This piece holds a relay's coil, 5,700 turns of 0.056 mm wire wound to 9.4 mm across, and insulates it from the iron at -40 to +70 °C. Measured from the core's axis and the top of the yoke's foot, the 4.0 mm core ends in a pole head whose underside is at 16.55 mm; the yoke's upright stands 5.2 mm from the axis, with a 1 mm inside bend at its foot, and a pocket at least 6.6 mm wide opens round it from 4.4 mm on, while the cover leaves 9.9 mm of width. On the side away from the yoke, 3.1 mm from the axis and 3.75 mm to either side, two coil pins enter from below, with shoulders at -0.9 mm and tangs 0.6 x 0.5 x 1.7 mm, 0.76 mm over their barbs; their 0.5 mm posts stand 4.5 mm from the axis. Yearly need: 2,000,000.

The wire needs a smooth thin tube and the pins need a firm seat, so the bobbin is injection moulded in PBT with 30% glass; two slides form the winding space.

It is 16.55 mm high, which traps it between pole head and foot. Flanges of 1 mm leave 14.55 mm for the wire on a 5.8 mm tube. The bore is 4.1 mm at mid-height and drafted both ways, leaving about 0.8 mm of wall. The flanges are 9.6 mm wide, narrow to 6.4 mm inside the pocket, and the lower one has a 1 mm round at the yoke's bend, which starts 4.15 mm from the axis, just short of the bend at 4.2 mm. A 0.6 mm chamfer would be too small: its upper edge, 5.15 mm from the axis and 0.6 mm up, would meet the bend, which is 0.69 mm high there, and hold the flange 0.09 mm off the foot.

Each tang sits in a boss 0.9 mm high under the lower flange, with about 0.8 mm of plastic round the slot. The slot is 0.65 mm long, so each barb bites 0.055 mm. A small rib, crushed by 0.03 mm, presses the tang against the outer wall and keeps the pin in line. A lead-in keeps the barbs off the slot's mouth.

The part in CadQuery (millimetres):

```python
"""Bobbin."""

from math import radians, tan
import cadquery as cq

PIN_T = 0.5
PIN_ROW = 3.75
COIL_TO_COM = 20
COM_X = 8.7
COIL_PIN_X = COM_X - COIL_TO_COM
LENGTH = 29
DRAFT = 0.5
WALL = 0.8
POCKET_X = -3.8
PLAY = 0.05
CONE_DEPTH, CONE_ANGLE = 0.3, 20  # the coil pins' lead-in
IRON = 1.2
BEND_R = 1
COIL_X = -8.2
HINGE_X = -1.8
HINGE_Z = 21.5
BOBBIN_Z = 3.9
FLANGE_D = 9.6
FLANGE_T = 1
FLANGE_DRAFT = 1
WRAP_X = -12.7
TANG_W = 0.6
BOSS_H, CRUSH_R, CRUSH = 0.9, 0.1, 0.03  # the tang's boss under the flange, and a crush rib that grips it across the strip
CORE_D = 4
TUBE_D = 5.8
POLE_T = 1
FOOT_W = 6.6
PIP_H = 0.05
SLOPE = tan(radians(DRAFT))
YOKE_X = HINGE_X - IRON
BOBBIN_H = HINGE_Z - PIP_H - POLE_T - BOBBIN_Z
SLOT_L, SLOT_W = TANG_W + PLAY, PIN_T + PLAY
BOSS_L = 2 * (COIL_PIN_X - WRAP_X) - PIN_T
BOSS_W = SLOT_W + 2 * WALL


def winding_space():
    """The room between the bobbin's flanges, which opens toward both sides."""
    rim = FLANGE_T - LENGTH * tan(radians(FLANGE_DRAFT))
    tube = cq.Workplane("XY").circle(TUBE_D / 2).extrude(BOBBIN_H)
    return (
        cq.Workplane("YZ")
        .polyline([(0, FLANGE_T), (LENGTH, rim), (LENGTH, BOBBIN_H - rim), (0, BOBBIN_H - FLANGE_T),
                   (-LENGTH, BOBBIN_H - rim), (-LENGTH, rim)])
        .close()
        .extrude(LENGTH, both=True)
        .cut(tube)
    )


back, lug, bore = YOKE_X - COIL_X - PLAY, WRAP_X - COIL_X + PIN_T / 2, CORE_D / 2 + PLAY
seat_x, seat_y = COIL_PIN_X - COIL_X, PIN_ROW - PLAY / 2
seats = [(seat_x, seat_y), (seat_x, -seat_y)]

# round at the free end, square against the pocket and the yoke
flange_r, side, foot = FLANGE_D / 2, POCKET_X - COIL_X - 0.3, (FOOT_W - 0.2) / 2
bobbin = (
    cq.Workplane("XY")
    .moveTo(0, flange_r)
    .lineTo(side, flange_r)
    .lineTo(side, foot)
    .lineTo(back, foot)
    .lineTo(back, -foot)
    .lineTo(side, -foot)
    .lineTo(side, -flange_r)
    .lineTo(0, -flange_r)
    .threePointArc((-flange_r, 0), (0, flange_r))
    .close()
    .extrude(BOBBIN_H)
    .faces(">X").edges("<Z").fillet(BEND_R)  # clears the yoke's bend
)

# lugs, which hold the coil pins; the posts fold up against their ends
lugs = cq.Workplane("XY").center(lug / 2, 0).rect(-lug, FLANGE_D).extrude(FLANGE_T)

# bosses, with a full wall round each slot
bosses = (
    cq.Workplane("XY")
    .pushPoints(seats)
    .rect(BOSS_L, BOSS_W)
    .extrude(-BOSS_H)
    .edges("|Z").fillet(WALL)
)

# slots; the rib presses the tang flat on the outer wall, which keeps the pin on line
rib_y = PIN_ROW - PIN_T / 2 + CRUSH - CRUSH_R
ribs = (
    cq.Workplane("XY")
    .pushPoints([(seat_x, rib_y), (seat_x, -rib_y)])
    .circle(CRUSH_R)
    .extrude(FLANGE_T, both=True)
)
slots = (
    cq.Workplane("XY")
    .pushPoints(seats)
    .rect(SLOT_L, SLOT_W)
    .extrude(FLANGE_T, both=True)
    .cut(ribs)
)

# a lead-in keeps the barbs off the mouth's edge
lead_in = (
    cq.Workplane("XY", origin=(0, 0, -BOSS_H))
    .pushPoints(seats)
    .rect(SLOT_L + 2 * PLAY, SLOT_W + 2 * PLAY)
    .extrude(CONE_DEPTH, taper=CONE_ANGLE)
)

# the bore is drafted from both ends
mouth = bore + BOBBIN_H / 2 * SLOPE
core = (
    cq.Workplane("XZ")
    .polyline([(0, 0), (mouth, 0), (bore, BOBBIN_H / 2), (mouth, BOBBIN_H), (0, BOBBIN_H)])
    .close()
    .revolve(360, (0, 0, 0), (0, 1, 0))
)

result = (
    bobbin
    .union(lugs)
    .union(bosses)
    .cut(slots)
    .cut(lead_in)
    .cut(winding_space())
    .cut(core)
)
```
